- Covers the outlet of a cooling fan on the rear wall of an outdoor robot.
- Fan: 92 mm square, 25 mm thick, behind a 2 mm sheet with a round opening of 88 mm. Its four M4 screws form a square of 82.5 mm, go through louvre, sheet and fan, and must not stand out of the louvre.
- Keep out fingers of 12 mm, and rain that falls up to 60 degrees from the vertical.
- Let warm air out freely; the fan is a weak one of 2 W.
- A stop button's edge lies 60 mm above the fan's centre.
- Sun and rain, painted to match the wall.
- 24 a year.

At 24 a year a mould never pays back, and sloping blades in a frame are awkward to fold, so this is printed in nylon powder, filled and painted. It is a square of 100 mm, 10 mm thick, with an 88 mm opening to match the sheet.

Nine blades cross it, 10 mm apart and 2 mm thick measured upright. They fall outward at 35 degrees. Over the 10 mm of depth each drops 7 mm, so rain that comes down at 60 degrees from the vertical meets a blade, and what it catches runs outward. The lowest blade is a sill. Without it the last slit, 4.5 mm high at the face, would let such rain land up to 7.8 mm deep on the level floor of the opening, from where it can run in to the fan. The sill stands 3.5 mm above that floor at the back and slopes down to meet it halfway out, so the water can leave only by the face. Between two blades 6.6 mm stay open, too little for a finger if the blades hold still, and four fifths of the height is still air.

An upright rib, 3 mm wide and as deep as the louvre, holds them still across the middle of the opening. Without it the longest blade would span 88 mm, and it is only 1.6 mm thick square to its slope; at 1700 MPa, 10 N at its middle would bend it by 4.7 mm, and 2.7 mm on each of two blades let a 12 mm finger through. The rib halves the span and brings the 4.7 mm down to 0.5 mm, so 10 N on each of two blades open the gap to only 7.6 mm. It takes 4% of the opening.

At the corners the fan's screws bear on 3 mm of nylon at the bottom of 9 mm bores. The bores are 7 mm deep, so M4 socket heads disappear in them.

The part in FreeCAD (millimetres):

```python
"""Louvre. Sheds rain and keeps fingers from a fan; y points down."""

import math
import FreeCAD as App
import Part
from FreeCAD import Vector

SIDES = (1, -1)
CLEAR = {3: 3.4, 4: 4.5, 5: 5.5, 6: 6.6, 8: 9, 10: 11}  # ISO 273 clearance holes


def corners(a, b):
    return [(s * a, e * b) for e in (-1, 1) for s in SIDES]


FAN_HOLES = corners(41.25, 41.25)
LOUVRE, LOUVRE_T, LOUVRE_LUG, LOUVRE_RIB, BLADE_PITCH, BLADE_SLOPE, FAN_WAY = 100, 10, 3, 3, 10, 35, 88


def pegs(points, d, length):
    return [Part.makeCylinder(d / 2, length, p) for p in points]


def level(points, z):
    return [Vector(x, y, z) for x, y in points]


def prism(points, start, end):
    """Extrudes a profile of (y, z) points along x."""
    wire = Part.makePolygon([Vector(start, y, z) for y, z in points + points[:1]])
    return Part.Face(wire).extrude(Vector(end - start, 0, 0))


drop = LOUVRE_T * math.tan(math.radians(BLADE_SLOPE))

louvre = Part.makeBox(LOUVRE, LOUVRE, LOUVRE_T, Vector(-LOUVRE / 2, -LOUVRE / 2, 0))
louvre = louvre.makeFillet(8, [e for e in louvre.Edges if e.BoundBox.ZLength > LOUVRE_T / 2])

opening = Part.makeCylinder(FAN_WAY / 2, LOUVRE_T)
# an upright rib keeps the blades from being pried apart
rib = Part.makeBox(LOUVRE_RIB, 2 * FAN_WAY, 2 * LOUVRE_T, Vector(-LOUVRE_RIB / 2, -FAN_WAY, -LOUVRE_T))
opening = opening.cut(rib)
for k in range(-4, 5):  # the lowest is a sill
    y = BLADE_PITCH * k + 0.5
    blade = prism([(y, 0), (y + 2, 0), (y + 2 + drop, LOUVRE_T), (y + drop, LOUVRE_T)], -FAN_WAY, FAN_WAY)
    opening = opening.cut(blade)
louvre = louvre.cut(opening)

holes = pegs(level(FAN_HOLES, 0), CLEAR[4], LOUVRE_LUG)
holes += pegs(level(FAN_HOLES, LOUVRE_LUG), 9, LOUVRE_T)
for hole in holes:
    louvre = louvre.cut(hole)

result = louvre.removeSplitter()
Part.show(result)
```
